- Job: takes power from a car diesel's exhaust and drives the turbocharger's shaft, at up to 200,000 rpm in 760 °C gas.
- Datum: the end face of the shaft, 12.7 mm across with an 8 mm hollow, to which the wheel is permanently joined.
- Gas enters inward through nine vanes, between 5.5 and 13.5 mm ahead of the datum, and leaves forward along the axis. It turns the wheel anticlockwise, seen from the outlet.
- Housing: 44 mm bore round the rim; 38 mm outlet bore, joined to the passage wall by a 3 mm radius. Running gap to the contour: 0.4 mm.
- A heat shield stands behind the rim, 2.5 mm ahead of the datum.
- The rotor must be held from the outlet end while the M5 nut at its far end is tightened.
- It must allow balancing in two planes. 100,000 a year.

The housing sets the outline: 43 mm at the rim and 37.2 mm at the outlet, 0.4 mm inside the contour. Eleven blades share no factor with nine vanes. They stand radial where the gas enters and twist toward the outlet.

Each blade tapers from about 2.5 mm at the root to about 1.5 mm at the rim, which still fills reliably. The round floor of each passage forms the root fillets. It also scallops the back disc to about 15 mm radius, which removes weight where it loads the hub most. A 10 mm hexagon on the nose takes the key, and its end and the wheel's back give metal for balancing.

It is investment cast in 316 round a core that washes out, and its weld face, rim and blade tips are ground, as a raw casting can't be relied on to keep the 0.4 mm gap.

The alloy falls short. An even blade from 6.6 to 18.6 mm radius would carry 530 MPa at full speed. Taper helps, but hot 316 can't hold that. A nickel alloy is needed for 200,000 rpm.

The part in FreeCAD (millimetres):

```python
"""Turbine wheel. z runs along the axis toward the shaft, whose end face, the datum, lies at z = 14.5. The hexagon holds the rotor while its nut is tightened. The hexagon's end and the back are ground to balance; those cuts are left out"""

from math import asin, cos, radians, sin

import FreeCAD as App
import Part
from FreeCAD import Vector

ORIGIN = Vector(0, 0, 0)
Z = Vector(0, 0, 1)


def polar(r, angle, z=0):
    return Vector(r * cos(radians(angle)), r * sin(radians(angle)), z)


def spaced(count, first):
    return [first + 360 * k / count for k in range(count)]


EXDUCER_R, TURBINE_R, TURBINE_BEND, TIP_GAP = 19, 21.5, 3, 0.4
VANE_WALL = 1
WELD_Z = 14.5
HUB_R = 6.35
TURBINE_Z = (-11, 10.8)
TURBINE_HEX = 10


def belt(a, ra, b, rb):
    """Two circles and the straight flanks between them."""
    way, lean = (b - a).normalize(), asin((ra - rb) / (b - a).Length)
    left, right = (way * sin(lean) + Z.cross(way) * (side * cos(lean)) for side in (1, -1))
    return Part.Wire([
        Part.Arc(a + left * ra, a - way * ra, a + right * ra).toShape(),
        Part.LineSegment(a + right * ra, b + right * rb).toShape(),
        Part.Arc(b + right * rb, b + way * rb, b + left * rb).toShape(),
        Part.LineSegment(b + left * rb, a + left * ra).toShape(),
    ])


TURBINE_BLADES = 11  # no factor in common with the vanes
TURBINE_ROWS = [(-15, 52, 6.5, 2.4, 2), (-6, 18, 6.6, 2.5, 1.55), (-1, 7, 7.2, 2.6, 1.3), (4, 1, 9, 2.6, 1.25), (8, 0, 12, 2.3, 1.25), (12, 0, 16.5, 1.8, 1.25)]  # z, twist, hub radius, thickness at root and tip


def turbine_passage():
    """The room between two blades. Its round floor is the fillet of both, and scallops the back disc."""
    half, rim, sections = sin(radians(180 / TURBINE_BLADES)), TURBINE_R + 2, []
    for z, twist, hub, root, tip in TURBINE_ROWS:
        floor = (hub * half - root / 2) / (1 - half)
        sections.append(belt(polar(hub + floor, twist, z), floor, polar(rim, twist, z), rim * half - tip / 2))
    return Part.makeLoft(sections, True, False, False, 8)  # solid, smooth, open, up to degree 8


def fillet_ring(shape, z, radius):
    centre = Vector(0, 0, z)
    edge = min(shape.Edges, key=lambda e: e.CenterOfMass.distanceToPoint(centre))
    return shape.makeFillet(radius, [edge])


stock = 0

(low, high), exducer, shroud, passage = TURBINE_Z, EXDUCER_R - TIP_GAP + stock, VANE_WALL + TIP_GAP - stock, turbine_passage()
bend = TURBINE_BEND + TIP_GAP - stock

profile = [(0, WELD_Z + stock), (HUB_R + stock, WELD_Z + stock), (HUB_R + stock, high + 2.2), (15, high), (TURBINE_R + stock, high), (TURBINE_R + stock, low + 2), (6, low - 1), (6, low - 4.5), (0, low - 4.5)]
body = Part.Face(Part.makePolygon([Vector(x, 0, z) for x, z in profile + profile[:1]])).revolve(ORIGIN, Z, 360)

# The circular edges are picked by their centres on the axis
body = fillet_ring(body, high + 2.2, 1.2)
body = fillet_ring(body, low - 1, 3.5)
body = body.rotated(ORIGIN, Z, 6)  # the seam runs between two blades

corners = [Vector(x, 0, z) for x, z in [
    (exducer + bend, shroud), (30, shroud), (30, low - 1), (exducer, low - 1), (exducer, shroud - bend),
]]
bend_middle = Vector(exducer + bend - bend * cos(radians(45)), 0, shroud - bend + bend * sin(radians(45)))
shroud_room = Part.Face(Part.Wire(
    [Part.LineSegment(a, b).toShape() for a, b in zip(corners, corners[1:])]
    + [Part.Arc(corners[-1], bend_middle, corners[0]).toShape()]
)).revolve(ORIGIN, Z, 360)
shroud_room = shroud_room.rotated(ORIGIN, Z, 17)  # the seam runs between two blades

passages = [passage.rotated(ORIGIN, Z, a) for a in spaced(TURBINE_BLADES, 0)]

hexagon = Part.Face(Part.makePolygon(
    [polar(TURBINE_HEX / 3 ** 0.5, a, low - 9) for a in spaced(6, 0) + [0]]
)).extrude(Vector(0, 0, 5))

result = body.cut(shroud_room).cut(passages).fuse(hexagon).removeSplitter()
Part.show(result)
```
